Each unfolding hinge on the satellite has a torsion spring wound round a damper, and both sit on the free end of the hinge pin. We need the piece that keeps them there.

Take the pin's shoulder as datum. The pin is 7.96 mm in diameter, with a flat 3.2 mm from its axis. Beyond the shoulder an M6 stud stands out 14 mm and takes a lock nut 7 mm high and 10 across flats, drawn to about 2 kN. The spring is 36.6 mm outside and 31.4 inside, and ends 0.6 mm short of the shoulder's plane. The damper is 27 mm across and ends 0.4 mm short; its 16 mm core ends 0.1 mm short. The core and the case must stay free to turn against each other.

It works in vacuum and near magnetometers. 13 a year.

The piece must stop a 36.6 mm spring from walking off the pin without clamping the damper. A plain disc does both. The nut draws it against the pin's shoulder, so the gaps to spring and damper stay as they are.

It is 38 mm in diameter, which covers the whole coil. The 6.1 mm bore slides over the M6 stud and leaves a narrow ring of shoulder to bear on, about 14 mm² after the pin's chamfer and flat. At 2 kN that is 142 MPa. 7075-T6 aluminium takes this with a wide margin and isn't magnetic.

At 5 mm thick, disc and nut use 12 of the stud's 14 mm, so the nut's locking ring is fully engaged. The disc is turned and drilled from bar. Its outer rim has a 0.4 mm chamfer.

CAD program (CadQuery, mm):

```python
"""Spring cap."""

import cadquery as cq

SPRING_CAP_D = 38
SPRING_CAP_THICK = 5
SPRING_CAP_BORE = 6.1


def make_spring_cap():
    """The nut draws it against the pin's shoulder, so that the damper stays free."""
    return (
        cq.Workplane("XY")
        .circle(SPRING_CAP_D / 2)
        .circle(SPRING_CAP_BORE / 2)
        .extrude(SPRING_CAP_THICK)
        .faces(">Z")
        .edges(cq.selectors.RadiusNthSelector(-1))
        .chamfer(0.4)
    )


result = make_spring_cap()
```
